The frame of a vacuum glass lifter also stores vacuum. This is its right upright, seen by the operator. Heights are from its middle.
- Two level cross tubes, 50 mm square outside, meet its inner side with their centres 196 mm up and 196 mm down.
- The lower one, 0.63 L inside, shares this piece's vacuum. The upper belongs to the other circuit and must stay sealed from it.
- Together this piece and the lower cross tube should store at least 1.3 L at -70 kPa.
- A 3 mm cap closes each end, flush with the cross tubes' outer faces.
- Two threaded bosses with 17.8 mm spigots sit on the glass side: a hose port 100 mm up and a drain 192 mm down.
- Two pad arms meet the outer side, 184 mm up and down. Each brings 1 kN, acting 102 mm toward the glass and 80 mm outward from this piece's centre line.
- 200 a year, all joints airtight.

A square tube is beam and tank at once. I choose 50 × 50 × 3 mm S355, the same section as the cross tubes, so the faces meet flush. It is sawn to 436 mm, which with two 3 mm caps makes the 442 mm over the cross tubes.

Inside it holds 1,933 mm² × 436 mm = 0.84 L, so with the lower cross tube the store is 1.47 L.

Stress is low. Each pad arm brings 1 kN × 102 mm = 102 N·m toward the glass and 1 kN × 80 mm = 80 N·m sideways. At a corner of the tube the two add up, and 182,000 / 7,900 mm³ is 23 MPa. Beside the lower arm two holes cut the section to about 5,800 mm³, which makes it 31 MPa, against the steel's yield of 355 MPa. The 3 mm wall also gives airtight welds enough metal.

Three 18 mm holes, all from one drill, make the connections. Two on the glass side take the bosses' spigots, which centre them for welding. The third, in the inner wall 196 mm down, opens into the lower cross tube. The wall stays whole at the upper one and so separates the two circuits.

The model, in FreeCAD:

```python
"""Right tube. It stands along z, with x outward and y toward the glass."""

import FreeCAD as App
import Part
from FreeCAD import Vector

TUBE, TUBE_WALL, TUBE_CORNER = 50, 3, 5
FRAME_H = 442
CROSS_TUBE_Y = (FRAME_H - TUBE) / 2
TUBE_CAP_T = 3
SIDE_TUBE_L = FRAME_H - 2 * TUBE_CAP_T
TANK_PORT_Y, DRAIN_Y, TANK_HOLE = 100, -192, 18


def rounded_bar(w, h, length, corner):
    """A bar along z, centred on the origin, with its long edges rounded."""
    bar = Part.makeBox(w, h, length, Vector(-w / 2, -h / 2, -length / 2))
    long_edges = [e for e in bar.Edges if abs(e.CenterOfMass.z) < 0.01]
    return bar.makeFillet(corner, long_edges)


def side_tube_holes(side):
    """Point and outward normal of the tank port, the drain and the hole into the cross tube."""
    return [
        *[(Vector(0, TUBE / 2, y), Vector(0, 1, 0)) for y in (TANK_PORT_Y, DRAIN_Y)],
        (Vector(-side * TUBE / 2, 0, -side * CROSS_TUBE_Y), Vector(-side, 0, 0)),
    ]


side = 1

bore = TUBE - 2 * TUBE_WALL
tube = rounded_bar(TUBE, TUBE, SIDE_TUBE_L, TUBE_CORNER)
tube = tube.cut(rounded_bar(bore, bore, SIDE_TUBE_L, TUBE_CORNER - TUBE_WALL))
for point, normal in side_tube_holes(side):
    tube = tube.cut(Part.makeCylinder(TANK_HOLE / 2, 2 * TUBE_WALL, point, normal * -1))

result = tube
Part.show(result)
```
